Design the piece between a gearmotor and the end of a shot screw's trough. It must keep grit that creeps along the shaft away from the gearmotor's own seal.

- Datum: the shaft's axis, which is level, and the gearmotor's flange face.
- Gearmotor: flange 410 mm across, four M12 bolts on a 375 mm circle at 45° to upright.
- Trough side: a flat seal plate, also 410 mm across with the same bolts, with a 73 mm hole for the 70 mm shaft end.
- A felt ring, 110 mm outside and 8 mm thick, is glued to the seal plate round the shaft and must be kept central there.
- Room below the rim: each machine has three such screws. The lowest has 15 mm to the pit's floor, and the highest 25 mm to the open top of a hollow post, 100 mm square.
- Loads: 760 N m of drive torque and the hanging weight of a 130 kg gearmotor.
- Abrasive steel dust.
- 60 a year.

No felt stays tight for ever in steel dust, so what passes it must fall out before it reaches the gearbox. The spacer is a 25 mm thick ring. Its 110.5 mm bore centres the felt at one end, where the glue holds it on the seal plate, and leaves 17 mm of open space in front of the gearmotor. A slot 30 mm wide runs from the bore straight down through the rim and drains that space. Dust below the slot also shows that the felt is worn, except at the highest screw, where it drops unseen into the post. The post's designer is asked for a 40 mm hole in its side, at the foot, to let it out.

At the lowest screw, a heap only 15 mm high on a flat pit floor shuts the slot, and the dust then backs up toward the gearbox. So the foundation's designer is asked for a hollow in the floor, 200 mm square and 100 mm deep, centred under the slot. The heap can then grow to 115 mm. The hollow reaches 70 mm out beyond the gearmotor's flange, where a suction hose empties it whenever the pit is swept. No spacer is fitted there before the hollow is made.

It is cut by laser from S235 plate and painted. The four 13.5 mm holes are drilled, as they are only about half as wide as they are deep. The rim matches the flange's 410 mm, so the bolts clamp through solid metal. The torque comes to 760 / 0.1875 / 4 = 1.0 kN across each bolt, which the clamped faces hold by friction. The slot points down, midway between two bolts, and takes nothing from their seats.

The model, in build123d:

```python
"""Drive spacer. It centres a felt on the seal plate and holds the gearmotor clear of it"""

from math import atan2, cos, degrees, dist, radians, sin, tan
from build123d import *

CLEAR = {6: 6.6, 8: 9, 10: 11, 12: 13.5, 16: 17.5, 20: 22}  # ISO 273 clearance holes
FLANGE_SPIGOT = 110
DRAIN_W = 30
LARGE_FLANGE = (410, 375)
SPACER_T = 25
CUT = Mode.SUBTRACT
WAYS = {"X": (1, 0, 0), "Y": (0, 1, 0), "Z": (0, 0, 1)}
CENTRE = [(0, 0)]


def across(axis, at):
    """The sketch plane square to an axis; its coordinates are (y, z), (x, z) or (x, y)."""
    return {"X": Plane.YZ.offset(at), "Y": Plane.XZ.offset(-at), "Z": Plane.XY.offset(at)}[axis]


def radial(r, angle, about=(0, 0)):
    return about[0] + r * cos(radians(angle)), about[1] + r * sin(radians(angle))


def heading(a, b):
    return degrees(atan2(b[1] - a[1], b[0] - a[0]))


def circle_of(d, count, start=45, about=(0, 0)):
    return [radial(d / 2, start + 360 * k / count, about) for k in range(count)]


def rectangle(u0, u1, v0, v1, r=0):
    return [(u0, v0, r), (u1, v0, r), (u1, v1, r), (u0, v1, r)]


def outline(plane, corners):
    """A sketch through corners (u, v) or (u, v, radius)."""
    ends = []
    for before, p, after in zip([corners[-1], *corners], corners, [*corners[1:], corners[0]]):
        r = p[2] if len(p) > 2 else 0
        turn = (heading(p, after) - heading(before, p) + 180) % 360 - 180
        reach, rise = r * tan(radians(abs(turn) / 2)), r / cos(radians(turn / 2)) - r
        inward = heading(before, p) + turn / 2 + (90 if turn > 0 else -90)
        ends.append((radial(reach, heading(p, before), p), radial(rise, inward, p), radial(reach, heading(p, after), p)))
    with BuildSketch(plane) as sketch:
        with BuildLine():
            for (a, middle, b), following in zip(ends, [*ends[1:], ends[0]]):
                if dist(a, b) > 1e-6:
                    ThreePointArc(a, middle, b)
                if dist(b, following[0]) > 1e-6:
                    Line(b, following[0])
        make_face()
    return sketch.sketch


def prism(axis, corners, a, b, mode=Mode.ADD):
    extrude(outline(across(axis, a), corners), amount=b - a, dir=WAYS[axis], mode=mode)


def slab(x0, x1, y0, y1, z0, z1, mode=Mode.ADD):
    prism("Z", rectangle(x0, x1, y0, y1), z0, z1, mode)


def rounds(axis, centres, d, a, b, bore=0, mode=Mode.ADD):
    with BuildSketch(across(axis, a)) as sketch:
        with Locations(*centres):
            Circle(d / 2)
            if bore:
                Circle(bore / 2, mode=CUT)
    extrude(sketch.sketch, amount=b - a, dir=WAYS[axis], mode=mode)


def holes(axis, centres, d, a, b):
    rounds(axis, centres, d, a, b, mode=CUT)


def drain(t):
    """The gap through which what gets past a felt falls out."""
    slab(-DRAIN_W / 2, DRAIN_W / 2, 0, t, -LARGE_FLANGE[0], 0, CUT)


def drive_disc(t, bore):
    rounds("Y", CENTRE, LARGE_FLANGE[0], 0, t, bore=bore)
    holes("Y", circle_of(LARGE_FLANGE[1], 4), CLEAR[12], 0, t)


with BuildPart() as part:
    drive_disc(SPACER_T, FLANGE_SPIGOT + 0.5)
    drain(SPACER_T)

result = part.part
```
